The battery of a mobile robot is changed from underneath. This part carries the pack in its opening and comes out with it. Yearly need: 2,000.

Datum: the middle of the opening, on the underside of the chassis plate.
- Pack: 136 x 74 x 70 mm, 1.45 kg, edges rounded to 4 mm. Its underside lies level with the datum face.
- Opening: 141 x 80 mm, through a 3 mm plate.
- The plate has four M3 threads at x = ±79, y = ±8.
- The pack must not shift sideways in the opening. Lengthwise, two straps above the plate hold it, with 0.5 mm to spare at each end.
- A cable plug, 15 x 6.2 mm, enters the pack from below at x = 45, y = 20.
- Free height below the plate: 21 mm.
- Load: three times the pack's weight over sills, 43 N, plus light pressure from a foam pad above.
- Dry, indoors.

A flat plate with two bent sides does this job, so it is cut by laser and folded from 1.5 mm galvanised sheet, which needs no coating afterwards.

The sides stand in the 3 mm between pack and opening. Their inner faces are 75 mm apart, leaving 0.5 mm to the pack on each side, and their outer faces 78 mm, leaving 1 mm to the plate. They rise 16 mm and guide the pack as it goes up. The inside bend radius of 1.5 mm clears the pack's 4 mm edges.

At each end a tongue 32 mm wide reaches out to two 3.4 mm holes under the plate's threads. With half of 43 N on a tongue and 7 mm from its root to the screws, bending is 150 N mm on a section modulus of 12 mm³, about 13 MPa.

A 20 x 11.2 mm window lets the plug through with 2.5 mm to spare all round.

CAD program (build123d, mm):

```python
"""Battery tray, the way up it is fitted. z = 0 is its underside, 1.5 below the brief's datum."""

import math
from build123d import *

UP = (0, 0, 1)
REAR = (0, 1, 0)
RIGHT = (1, 0, 0)
SIDES = (1, -1)  # +x first


def corners(x, y, wide, deep):
    return [(x + i * wide / 2, y + j * deep / 2) for j in SIDES for i in SIDES]


SHEET = 3  # only the default below: this tray is STRAP_T thick; the inside bend radius is one thickness
CLEAR = {2: 2.4, 3: 3.4, 4: 4.5, 5: 5.5, 8: 8.5}  # clearance holes by thread
BATTERY_L = 136
BATTERY_W = 74
STRAP_T = 1.5
STRAP_X = 79
BATTERY_SOCKET = (45, 20)
XT30 = (14, 5.2, 6)  # XT30 (2+2): the socket's width, height and depth
BATTERY_SCREWS = corners(0, 0, 2 * STRAP_X, 16)


def facing(point, way, across=None):
    """A plane at a point with its z along way."""
    return Plane(point, x_dir=across or (REAR if abs(Vector(way).X) > 0.9 else RIGHT), z_dir=way)


def peg(point, way, d, length, draft=0):
    """A round boss or hole; with draft it widens along way."""
    if not draft:
        return Solid.make_cylinder(d / 2, length, facing(point, way))
    return Solid.make_cone(d / 2, d / 2 + length * math.tan(math.radians(draft)), length, facing(point, way))


def rounded(wide, high, r):
    with BuildSketch() as outline:
        if 2 * r >= min(wide, high):
            SlotOverall(max(wide, high), min(wide, high), rotation=0 if wide > high else 90)
        else:
            RectangleRounded(wide, high, r)
    return outline.sketch.face()


def pad(point, way, wide, high, r, length, draft=0):
    """A boss or window with round corners; with draft it widens along way."""
    plane, grow = facing(point, way), length * math.tan(math.radians(draft))
    if not draft:
        return Solid.extrude(plane * rounded(wide, high, r), plane.z_dir * length)
    return Solid.make_loft([(plane * rounded(wide, high, r)).outer_wire(), (plane.offset(length) * rounded(wide + 2 * grow, high + 2 * grow, r + grow)).outer_wire()], ruled=True)


def bores(points, d, z, length):
    return [peg((p[0], p[1], z), UP, d, length) for p in points]


def mirrored(outline):
    """A closed outline from its +x half."""
    return outline + [(-x, y) for x, y in reversed(outline)]


def flange(corner, out, rise, wide, high, t=SHEET, tip=3):
    """A square bend and its leg. corner: where the leg's outer face meets the plate's inner face."""
    with BuildPart() as leg:
        with BuildSketch(Plane.XZ):
            with BuildLine():
                Polyline((-t, t), (-t, high), (0, high), (0, t))
                RadiusArc((0, t), (-2 * t, -t), 2 * t)
                Line((-2 * t, -t), (-2 * t, 0))
                RadiusArc((-2 * t, 0), (-t, t), -t)
            make_face()
        extrude(amount=wide / 2, both=True)
        if tip:
            fillet(leg.edges().filter_by(Axis.X).group_by(Axis.Z)[-1], tip)
    return Plane(corner, x_dir=out, z_dir=rise) * leg.part


def plate(outline, z, t=SHEET, r=6, sharp=()):
    """A flat blank with round corners, but for those at which a bend starts."""
    with BuildPart() as blank:
        with BuildSketch(Plane.XY.offset(z)) as shape:
            Polygon(*outline, align=None)
            fillet([v for v in shape.vertices() if not any(abs(abs(v.X) - x) + abs(v.Y - y) < 0.01 for x, y in sharp)], r)
        extrude(amount=t, dir=UP)
    return blank.part


half, wall = BATTERY_W / 2 + 0.5 + STRAP_T, BATTERY_L - 10
edge = [(wall / 2, half - 2 * STRAP_T), (BATTERY_L / 2 + 4, 16), (STRAP_X + 8, 16)]
edge += [(x, -y) for x, y in reversed(edge)]
with BuildPart() as tray:
    add(plate(mirrored(edge), 0, STRAP_T, 3, sharp=[edge[0], edge[-1]]))
    add([flange((0, side * half, STRAP_T), (0, side, 0), UP, wall, 16, STRAP_T) for side in SIDES])
    add(bores(BATTERY_SCREWS, CLEAR[3], 0, STRAP_T), mode=Mode.SUBTRACT)
    add(pad((*BATTERY_SOCKET, 0), UP, XT30[0] + 6, XT30[1] + 6, 2, STRAP_T), mode=Mode.SUBTRACT)  # for the battery's plug

result = tray.part
```
